- Cools three power semiconductors beside the left wall of a fan-blown case: 13, 13 and 4 W.
- Datum: x from the case's front, y from its centre toward that wall, z from the circuit board's underside.
- Devices: packages 15.9 wide, 20.9 high and 5 thick on a 0.5 pad, against a plane at y 24. M3 screws at z 22, x 94, 117 and 140; packages reach from z 7.3 to 28.2, the pad to 29.7.
- Wall: steel, 1 thick, inner face at y 50.5; M3 countersunk screws with undercut heads, 0.9 high, at x 105.5 and 138, z 12 and 32.
- Board: top at z 1.6; M3 screws from below at x 90 and 146, y 36.
- Room: x 70 to 153, y 11.5 to 50.5 (49.5 above z 35, as the sink slides in under a lip of the wall), z up to 39.4 (a live choke hangs above).
- Air flows along x, 9 l/s through the whole case, up to 60 °C here.
- 50,000 a year.

Air and section both run along x, so the sink is a 70 mm length sawn from a 6063 aluminium extrusion. Only the holes are machined.

A web 5 thick carries the devices, and their screws get a full 5 mm of thread. Two ribs, 5.5 thick, reach the case wall and are tapped in their ends. They also pass some heat into the steel. The ends are countersunk to lead the screws in; the heads stay within the wall. A foot 7 wide stands on the board and takes its two screws, so the device leads carry no weight.

Two fins, 1.3 thick, fill the space between the ribs and stop 0.5 short of the wall. Above the devices, three more reach inward to y 12, where the space is free. The top is at z 38.9.

The surface is about 21,000 mm². The case is 101 by 82 inside and taken as half full, so 9 l/s makes about 2 m/s. Along a plate 70 long that gives some 20 W/m²K, and 30 W gives 30 / (20 × 0.021) = 71 K above the air. In air of 60 °C the sink would reach 131 °C, which leaves an FR4 board under the foot, usually rated for 130 °C, no margin. The heat that the steel wall takes is not counted.

So the sink as drawn is too small and must grow. The room takes a length of 82, from x 70.5 to 152.5, and one more fin at z 38.2, from the web out to y 49. That makes about 28,000 mm² at 18.5 W/m²K, and 30 / (18.5 × 0.028) = 58 K, so the sink would reach 118 °C. Sink and board temperatures are to be tested on a milled sample of this larger sink before the die is cut.

The model, in FreeCAD:

```python
"""Output sink."""

import FreeCAD as App
import Part
from FreeCAD import Vector

WIDTH = 103
SHEET = 1
WALL_Y = WIDTH / 2
OUTPUT_SINK_SCREWS = [(x, z) for x in (105.5, 138) for z in (18, 38)]
M3 = 3
M3_PITCH = 0.5
SUNK_HOLE = 4.2
BOARD_THICK = 1.6
STANDOFF_HIGH = 6
SINK_Y, SINK_WEB, SINK_RIB, SINK_FIN, SINK_FOOT = 24, 5, 5.5, 1.3, 7
SINK_TAPPED, SINK_DRILLED = 8.2, 9.2
OUTPUT_SINK = dict(x=(82, 152), screws=[(x, z - STANDOFF_HIGH) for x, z in OUTPUT_SINK_SCREWS], fins=(19, 25),
                   inboard=[(z, SINK_FIN, 12) for z in (31, 34.6, 38.2)], feet=[(90, 36), (146, 36)], devices=(94, 117, 140), z=22, fixing=(SINK_Y, 22))
WEB_LOW = 3.25


def sink_body(sink):
    """A web for the devices, with fins, two screw ribs that reach to the side wall, and a foot that stands on the board."""
    start, end = sink["x"]
    length = end - start
    ribs = sorted({z for _, z in sink["screws"]})
    blades = [(z, SINK_FIN, WALL_Y - SHEET - 0.5) for z in sink["fins"]] + [(z, SINK_RIB, WALL_Y - SHEET) for z in ribs] + sink["inboard"]
    web_high = max(z + thick / 2 for z, thick, _ in blades)

    web = Part.makeBox(length, SINK_WEB, web_high - WEB_LOW, Vector(start, SINK_Y, WEB_LOW))
    parts = [
        Part.makeBox(length, abs(tip - SINK_Y), thick, Vector(start, min(SINK_Y, tip), z - thick / 2))
        for z, thick, tip in blades
    ]
    foot_y = sink["feet"][0][1] - SINK_FOOT / 2
    parts.append(Part.makeBox(length, SINK_FOOT, ribs[0] - BOARD_THICK, Vector(start, foot_y, BOARD_THICK)))
    body = web.multiFuse(parts).removeSplitter()

    along = [e for e in body.Edges if abs(e.tangentAt(e.FirstParameter).x) > 0.99]
    return body.makeFillet(0.5, along)


sink = OUTPUT_SINK
fixing_y, fixing_z = sink["fixing"]

# Mouths of the tapped holes: for the side wall, for the board, and for the devices
wall = [Vector(x, WALL_Y - SHEET, z) for x, z in sink["screws"]]
feet = [Vector(x, y, BOARD_THICK) for x, y in sink["feet"]]
devices = [Vector(x, fixing_y, fixing_z) for x in sink["devices"]]

tapped_radius = M3 / 2
drilled_radius = (M3 - M3_PITCH) / 2
outward = Vector(0, 1, 0)
inward = Vector(0, -1, 0)
up = Vector(0, 0, 1)

holes = []
for mouth in wall:
    holes.append(Part.makeCylinder(tapped_radius, SINK_TAPPED, mouth, inward))
    holes.append(Part.makeCone(SUNK_HOLE / 2, 0, SUNK_HOLE / 2, mouth, inward))  # leads the screw in
    holes.append(Part.makeCylinder(drilled_radius, SINK_DRILLED, mouth, inward))
for mouth in feet:
    holes.append(Part.makeCylinder(tapped_radius, SINK_TAPPED, mouth, up))
    holes.append(Part.makeCylinder(drilled_radius, SINK_DRILLED, mouth, up))
for mouth in devices:
    holes.append(Part.makeCylinder(tapped_radius, SINK_TAPPED, mouth, outward))

result = sink_body(sink)
for hole in holes:
    result = result.cut(hole)

Part.show(result)
```
